Design the left side wall of the welded clevis that carries a tyre changer's tool shaft. Positions are from the shaft's axis, as (backward, upward) in mm.

- A bearing boss with a 31 mm spigot sits on the axis and brings 3 kN radially.
- Mild steel back wall, front face at 162; its slots for locating this part are centred at heights 25 and 85. Top plate, underside at 144; its slots are centred at 85 and 148 back. All slots are 15.2 by 8.1 mm.
- A 4.76 mm guard plate slopes at 48 degrees from the top plate's front edge, 51.5 back, down toward the front. Its underside starts there at height 148.8.
- On the outside: a rack guide on M5 screws at (±16, 47), two posts with M6 × 1 studs at (45, -4) and (146, -4), and a valve block on M4 screws at (133, 99) and (146, 99).
- A roller shelf along the lower edge, from 24 in front to 161 behind, brings a 57 N m bending moment.
- Needed: 300 a year.

Every neighbour can be welded or screwed to a flat wall, so it is a plain plate: 7.94 mm S235, laser cut and welded. The thickness gives the M4, M5 and M6 screws a full thread without nuts on the inside, where the tool turns.

The outline follows the joints. The back and top edges end at the neighbouring plates, and the upper part of the front edge slopes at 48 degrees so that the guard lies on it. Two tabs on the top edge and two on the back, each 15 mm wide and 4 mm high, enter the slots and set the clevis square before welding. They reach only halfway through an 8 mm plate, which leaves room for weld above them.

The boss hole is 31.2 mm, a loose fit, because the bearing seat is reamed after welding. Spread along the 185 mm shelf, the 57 N m gives about 29 MPa in bending. The screw holes are drilled and tapped in a jig.

CAD program (FreeCAD, mm):

```python
"""Left cheek."""

import math
import FreeCAD as App
import Part
from FreeCAD import Vector

PLATE = 7.94
THIN_PLATE = 4.76
CUT_PLAY = 0.2
TAB = 15
TAB_H = 4
CLEVIS_FRONT = -25
CLEVIS_BACK = 170
CLEVIS_TOP = 152
CHIN_Z, HEEL_Z, CHIN_R = -23, -28, 10
WALL_Y, ROOF_Z = CLEVIS_BACK - PLATE, CLEVIS_TOP - PLATE
ROOF_FRONT = 51.5
ROOF_TABS, WALL_TABS = (85, 148), (25, 85)
SLOPE = 48
GUARD_Z = CLEVIS_TOP - THIN_PLATE * math.cos(math.radians(SLOPE))
SPIGOT_D = 31
GUIDE_SCREWS = ((-16, 47), (16, 47))
POSTS = ((45, -4), (146, -4))
VALVE_SCREWS = ((133, 99), (146, 99))


def tan(degrees):
    return math.tan(math.radians(degrees))


def plate(thickness, *corners):
    points = [Vector(u, v, 0) for u, v in corners]
    face = Part.Face(Part.makePolygon(points + points[:1]))
    return face.extrude(Vector(0, 0, thickness))


def bore(shape, d, at=((0, 0),)):
    return shape.cut([Part.makeCylinder(d / 2, PLATE, Vector(u, v, 0)) for u, v in at])


def block(w, h, u, v):
    return Part.makeBox(w, h, PLATE, Vector(u - w / 2, v - h / 2, 0))


def cheek_blank():
    brow = GUARD_Z - (ROOF_FRONT - CLEVIS_FRONT) * tan(SLOPE)
    crown = ROOF_FRONT - (GUARD_Z - ROOF_Z) / tan(SLOPE)
    blank = plate(PLATE, (CLEVIS_FRONT, CHIN_Z), (WALL_Y, HEEL_Z), (WALL_Y, ROOF_Z), (crown, ROOF_Z), (CLEVIS_FRONT, brow))
    chin = Vector(CLEVIS_FRONT, CHIN_Z, PLATE / 2)
    blank = blank.makeFillet(CHIN_R, [e for e in blank.Edges if e.CenterOfMass.distanceToPoint(chin) < 0.01])
    tabs = [block(TAB, 2 * TAB_H, y, ROOF_Z) for y in ROOF_TABS]
    tabs += [block(2 * TAB_H, TAB, WALL_Y, z) for z in WALL_TABS]
    blank = blank.fuse(tabs).removeSplitter()
    return bore(blank, SPIGOT_D + CUT_PLAY)


piece = cheek_blank()
piece = bore(piece, 5, GUIDE_SCREWS)
piece = bore(piece, 6, POSTS)
piece = bore(piece, 4, VALVE_SCREWS)

result = piece
Part.show(result)
```
